Four open pin holes surround the output of a toy motor hub, and fluff must not pass through them into the open gearbox behind. The holes run through 6.9 mm tubes on an 8 mm radius round a 10.4 mm centre tube, all ending at z = 16.8, where z is measured from the hub's centre toward the output. A motor carrier closes in from behind with its ribs at z = 15, an 8.4 mm hub turns through the middle, and the barbed pins, up to 5.8 mm across there, reach back to z = 16.0; 20,000 hubs a year are assembled by hand.

Only 1.8 mm lies between tubes and carrier, and the pins use 0.8 mm of it. A soft part can fill that space and seal by being squeezed, so it is compression moulded in silicone.

The back stands at z = 14.7 when free, so the carrier squeezes it by 0.3 mm and no fastener is needed. The four pockets are 5.8 mm across and 1.1 mm deep. Once the ribs have pushed their floors 0.3 mm forward, the floors lie at z = 16.0, just where the pins end.

A 1.5 mm skirt with a 0.9 mm wall follows the outline of all five tubes. It has 0.1 mm a side and a chamfered mouth, so it drops on by hand. The middle is open at 9 mm, which leaves the turning hub 0.3 mm all round.

The model, in FreeCAD:

```python
"""Front cap. Keeps dirt from the four output pin holes out of the open gearbox. Its skirt drops over the tubes, and the cradle squeezes it on"""

import FreeCAD as App
import Part
from FreeCAD import Vector

PITCH = 8
PIN_COLLAR_H = 0.8
PIN_GRIP = 6.4
FIT = 0.1
LEAD_IN = 0.3
NOSE_FACE = 24
PIN_TUBE_D, BEARING_TUBE_D = 6.9, 10.4
PIN_TUBE_END = NOSE_FACE - PIN_COLLAR_H - PIN_GRIP
HUB_D = 8.4
CRADLE_NOSE = 15
CAP_WALL = 0.9
CAP_SQUEEZE = 0.3
FRONT_CAP_SKIRT = 1.5
CAP_LEAD, BARB_ROOM_D = 0.4, 5.8


def at_pins(radius, z, height):
    pin = Part.makeCylinder(radius, height, Vector(-PITCH, 0, z))
    return [pin.rotated(Vector(0, 0, 0), Vector(0, 0, 1), angle) for angle in (0, 90, 180, 270)]


def tube_cluster(more, z, height):
    bearing = Part.makeCylinder(BEARING_TUBE_D / 2 + more, height, Vector(0, 0, z))
    return bearing.multiFuse(at_pins(PIN_TUBE_D / 2 + more, z, height)).removeSplitter()


back, top = CRADLE_NOSE - CAP_SQUEEZE, PIN_TUBE_END + FRONT_CAP_SKIRT
cap = tube_cluster(FIT + CAP_WALL, back, top - back)
cap = cap.cut(tube_cluster(FIT, PIN_TUBE_END, FRONT_CAP_SKIRT)).removeSplitter()

rim = max(cap.Faces, key=lambda f: f.CenterOfMass.z)
mouth = min(rim.Wires, key=lambda w: w.BoundBox.DiagonalLength)
cap = cap.makeChamfer(CAP_LEAD, mouth.Edges)

cap = cap.cut(Part.makeCylinder(HUB_D / 2 + LEAD_IN, top - back + 2, Vector(0, 0, back - 1)))
# Room for a pin's barbs, with the floor pushed forward by the cradle's ribs
barb_room = PIN_COLLAR_H + CAP_SQUEEZE
for room in at_pins(BARB_ROOM_D / 2, PIN_TUBE_END - barb_room, barb_room):
    cap = cap.cut(room)

result = cap
Part.show(result)
```
